Under each fingertip of a haptic glove lies a thin force-sensing film. Something soft must pass the finger's press on to it.

- Film: 7.6 mm across and 0.4 mm thick, flat, on a firm seat. Only the middle 5 mm of it reads force.
- Press: 0.2 to 20 N through a knitted glove, thousands of times, not always quite square.
- All of the press should land on the part that reads; whatever lands outside is lost from the signal.
- It must stand above the film's face and stay put.
- It meets sweat and rubbing cloth.
- 750 a year, with no dedicated mould.

The reading is right only if the load stays inside the 5 mm live spot. The pad therefore bears on it with a plain disc 4.5 mm across, which leaves 0.25 mm all round for error in placing it.

At 20 N it carries 20 / 15.9 mm² = 1.3 MPa. EPDM rubber takes that, evens out a press that isn't square, and resists sweat.

The disc is 1 mm thick, so the pad stands clear of the film and the finger touches the pad first. A flat disc can be cut straight from 1 mm sheet, and its flat underside bonds to the film.

The disc alone wouldn't keep all of the press on the live spot: a fingertip's flesh gives about 2 mm under a few newtons, twice the disc's height, so it would close round the disc and bear on the film's rim and the seat, and the film would read too low. A stiff cap is therefore bonded centrally on top, a polycarbonate disc 10 mm across and 1 mm thick, that gathers the press into the 4.5 mm disc. It covers the whole film, and its top stands 0.4 + 1 + 1 = 2.4 mm above the seat. The rubber gives 0.1 mm at 20 N, so flesh that sinks 2 mm past the cap's edge still stays 0.3 mm off the seat. The cap's top edge is sanded to a 0.3 mm round, to spare the glove.

The cap is wider than the disc, so it can tip. A press that leans by 15° meets the film 2 x tan 15° = 0.5 mm off its middle, and the disc carries that. At 20 N, on rubber of 60 Shore A, the cap comes down on the film's rim when the press is a little over 1 mm off, and the film then reads low. Whether fingers of all sizes keep to the middle that well has to be tried on the first gloves.

The film's seat is part of the tip housing. Its designer is asked to set the seat 1 mm lower, to leave the finger its room, and to lower the underside of the lip that carries it by the same 1 mm, so that the lip stays as thick as it is.

The model, in FreeCAD:

```python
"""Finger pad."""

import FreeCAD as App
import Part
from FreeCAD import Vector

FINGER_PAD_D = 4.5
FINGER_PAD_T = 1
FINGER_CAP_D, FINGER_CAP_T, FINGER_CAP_EDGE = 10, 1, 0.3  # polycarbonate, bonded on the rubber disc


def make_finger_pad():
    pad = Part.makeCylinder(FINGER_PAD_D / 2, FINGER_PAD_T)
    # The stiff cap gathers the finger's press into the disc
    cap = Part.makeCylinder(FINGER_CAP_D / 2, FINGER_CAP_T, Vector(0, 0, FINGER_PAD_T))
    top = FINGER_PAD_T + FINGER_CAP_T
    rim = [e for e in cap.Edges if abs(e.BoundBox.ZMin - top) < 0.01 and abs(e.BoundBox.ZMax - top) < 0.01]
    cap = cap.makeFillet(FINGER_CAP_EDGE, rim)
    return pad.fuse(cap).removeSplitter()


result = make_finger_pad()
Part.show(result)
```
